Level members join the corner posts of a small equipment cart, at the top and bottom of its front and back. One piece should serve in all four places.

- Posts stand 720 mm apart; the member is 60 mm high between frame end and panel opening.
- All fittings are for 8 mm T-slots, with the slots' middle 15 mm behind the outer face.
- Edge toward the opening: panel blocks, and at each end a corner connector.
- Opposite edge: M6 slot nuts for the cart's top.
- Outer face: M6 slot nuts 15 mm from the opening, for a hook carrying a 1.7 kg pendant.
- Visible, handled, not painted.
- 2,000 a year.

With fittings along three sides, and the piece turned over between top and bottom, the section is the same both ways up, so that no rail can be fitted the wrong way. An extruded slot profile in 6063-T6 gives that without any drilling: it is sawn to 720 mm and anodised.

The section is 30 × 60 mm. A width of 30 puts the edge slots in its middle, 15 mm behind the outer face. Each narrow edge has one slot and each wide face two, 15 mm from either edge, so the hook finds its slot whichever way up the rail lies.

The slots are 8.2 mm wide at the mouth and 9 mm deep, with lips 2.2 mm thick for the nuts to pull on. The middle is hollow, which saves metal where no fitting needs it. Strength doesn't decide: the pendant bends the rail with only 17 N × 0.72 m / 4 = 3 N·m.

CAD program (build123d, mm):

```python
"""Long rail, drawn on end about its middle: z runs along it, y is its height and x points to its outer or inner face."""

from build123d import *

CLEARANCE = {2: 2.2, 2.5: 2.7, 3: 3.4, 4: 4.5, 5: 5.5, 6: 6.6, 8: 9}
CART_W = 800
CART_D = 760
CART_H = 912
CASTOR_H = 102
PLATE_T = 5
FLOOR_T = 20
CORNER = 40
RAIL_W = 30
RAIL_H = 60
BAR_W = 40
SLOT = [(4.1, 0), (4.1, 2.2), (8.2, 2.2), (8.2, 4.8), (4, 9)]  # slot 8: half width, depth
FRAME_LOW, FRAME_TOP = CASTOR_H + FLOOR_T, CART_H - PLATE_T
OPEN_LOW, OPEN_TOP = FRAME_LOW + RAIL_H, FRAME_TOP - RAIL_H
OPEN_H = OPEN_TOP - OPEN_LOW
LONG_RAIL, SHORT_RAIL, CROSS_RAIL = CART_W - 2 * CORNER, CART_D - 2 * CORNER, CART_W - 2 * RAIL_W
CART_SCREW = 6
CART_BOLT = 8
RAIL_THREAD = 21
KEY_HOLE = 7
RAIL_ROWS, RAIL_CORE = (-15, 15), 6.8
JAMB_SCREWS, JAMB_BORE, JAMB_SUNK = (-220, 0, 220), 11, 12
DOOR_GAP = 3
DOOR_W, DOOR_H = SHORT_RAIL - BAR_W - 2 * DOOR_GAP, OPEN_H - 2 * DOOR_GAP
ARM_X = 60
DISC_SCREWS = 184
SLEEVE_HOLE = 14.25
DOWN = (Align.CENTER, Align.CENTER, Align.MAX)


def drill(places, d, depth):
    """Holes down from each place, in the part that is being built."""
    with Locations(*places):
        Cylinder(d / 2, depth, align=DOWN, mode=Mode.SUBTRACT)


def slot_outline():
    """A T-slot that opens toward +y at the origin."""
    return [(u, -v) for u, v in SLOT[::-1]] + [(-u, -v) for u, v in SLOT]


def cut_slots(places):
    with Locations(*places):
        Polygon(*slot_outline(), align=None, mode=Mode.SUBTRACT)


def profile_section(height):
    """Slotted profile, 30 wide: the 60 high rail has two slots a side, the 40 high bar one."""
    rows = RAIL_ROWS if height == RAIL_H else (0,)
    with BuildSketch() as section:
        RectangleRounded(RAIL_W, height, 2)
        cut_slots([Rot(0, 0, turn) * Pos(0, height / 2) for turn in (0, 180)])
        cut_slots([Pos(side * RAIL_W / 2, y) * Rot(0, 0, -90 * side) for side in (-1, 1) for y in rows])
        with Locations(*[(0, y) for y in rows]):
            Circle(RAIL_CORE / 2, mode=Mode.SUBTRACT)
        if height == RAIL_H:
            RectangleRounded(RAIL_W - 4.4, 9.6, 1, mode=Mode.SUBTRACT)
            RectangleRounded(12, 17, 2, mode=Mode.SUBTRACT)
    return section.sketch


PROFILES = {"Long rail": (RAIL_H, LONG_RAIL), "Short rail": (RAIL_H, SHORT_RAIL), "Bearer": (RAIL_H, SHORT_RAIL), "Cross rail": (RAIL_H, CROSS_RAIL),
            "Door jamb": (BAR_W, OPEN_H - 1), "Door stile": (BAR_W, DOOR_H), "Door rail": (BAR_W, DOOR_W - 2 * BAR_W)}
RAIL_ENDS = [Rot(0, turn, 0) * Pos(0, y, CROSS_RAIL / 2) for turn in (0, 180) for y in RAIL_ROWS]
KEY_HOLES = [Pos(RAIL_W / 2, y, side * DISC_SCREWS / 2) * Rot(0, 90, 0) for side in (-1, 1) for y in RAIL_ROWS]
RAIL_BOLTS = [Pos(0, RAIL_H / 2, ARM_X + side * DISC_SCREWS / 2) * Rot(-90, 0, 0) for side in (-1, 1)]
JAMB_HOLES = [Pos(0, -BAR_W / 2, z) * Rot(90, 0, 0) for z in JAMB_SCREWS]
name = "Long rail"

height, length = PROFILES[name]
with BuildPart() as profile:
    extrude(profile_section(height), length / 2, both=True)
    if name == "Bearer":
        drill(KEY_HOLES, KEY_HOLE, RAIL_W)
    elif name == "Cross rail":
        drill(RAIL_ENDS, CART_BOLT, RAIL_THREAD)
        drill(RAIL_BOLTS, SLEEVE_HOLE, RAIL_H)
    elif name == "Door jamb":
        drill(JAMB_HOLES, JAMB_BORE, JAMB_SUNK)
        drill(JAMB_HOLES, CLEARANCE[CART_SCREW], BAR_W)

result = profile.part
```
